- Inside a plasma chamber, a live rod comes through the earthed wall and is pulled tight by a nut. This part insulates the nut and its springs from the wall and hides them from the plasma.
- Datum: inner face of the wall, z into the chamber.
- Wall: hole of 32 round the rod.
- Rod: 18 diameter up to a shoulder at z = 12.6, where the nut stops.
- Under the nut: three disc springs, 35.5 across and 3.6 high together, on a washer 37 x 21 x 3. The nut is 24 across flats and 8 high.
- A live bar, 40 wide and centred on the rod, crosses at z = 25.
- Load: 830 N from the springs toward the wall.
- Oxygen or argon plasma, which also sputters metal onto surfaces; about 100 °C.
- 60 a year.

Plasma reaches this part, so it is alumina, which oxygen does not attack. It is turned from a pressed blank and then fired, as the fired ceramic could only be ground.

It is a cup, 48 outside and 24 high. The 38.5 bore takes the 37 washer, and the 40 mm live bar covers it like a lid with a 1 mm gap, too narrow for plasma to enter. The 6 mm floor brings the washer to its height below the rod's shoulder. The washer is wider than the 32 hole, so the load passes through the floor onto the wall: 830 N on a ring of 42 by 32, or 1.4 MPa.

Sputtered metal could in time join the live bar to the wall along the cup's outside. A groove at the foot, 1 high and 3 deep, lies in shadow and breaks that film.

The 18.6 hole clears the rod by 0.3 all round, which allows for the spread of shrinkage in firing. The shrinkage itself is far larger, and the blank is turned oversize for it. Outer and bore edges are rounded 0.5 against chipping.

CAD program (FreeCAD, mm):

```python
"""Feedthrough inner insulator."""

import FreeCAD as App
import Part
from FreeCAD import Vector

BORE_DEPTH = 360
SHELF_L = 313
SHELF_FRONT = 7
BUS_T = 5
LIVE_GAP = 10
EARTH_Y = SHELF_FRONT + SHELF_L  # depth from the chamber's mouth to its earthed bar; the live bar lies LIVE_GAP deeper
LIVE_Y = EARTH_Y + LIVE_GAP
INSULATOR_L = BORE_DEPTH - LIVE_Y - BUS_T
FEED_ROD = 18
FEED_INNER = 6
CUP_D, CUP_BORE, CUP_HOLE, CUP_GAP, CUP_EDGE = 48, 38.5, FEED_ROD + 0.6, 1, 0.5  # the alumina cup ends too close to the live bar for plasma to reach washer, springs and nut
CUP_SHADOW = (3, 1)  # depth and width of the groove at its foot, which no sputtered film bridges

hole, bore, rim, top = CUP_HOLE / 2, CUP_BORE / 2, CUP_D / 2, INSULATOR_L - CUP_GAP
foot, step = rim - CUP_SHADOW[0], CUP_SHADOW[1]

cup = Part.makeCylinder(foot, step)
cup = cup.fuse(Part.makeCylinder(rim, top - step, Vector(0, 0, step)))
cup = cup.cut(Part.makeCylinder(bore, top, Vector(0, 0, FEED_INNER)))
cup = cup.cut(Part.makeCylinder(hole, top + 2, Vector(0, 0, -1)))
cup = cup.removeSplitter()

# every circular edge is rounded, except those of the rod hole and the foot
edges = [
    e for e in cup.Edges
    if isinstance(e.Curve, Part.Circle)
    and e.Curve.Radius > hole + 0.1
    and e.Curve.Center.z > 0.1
]
result = cup.makeFillet(CUP_EDGE, edges)
Part.show(result)
```
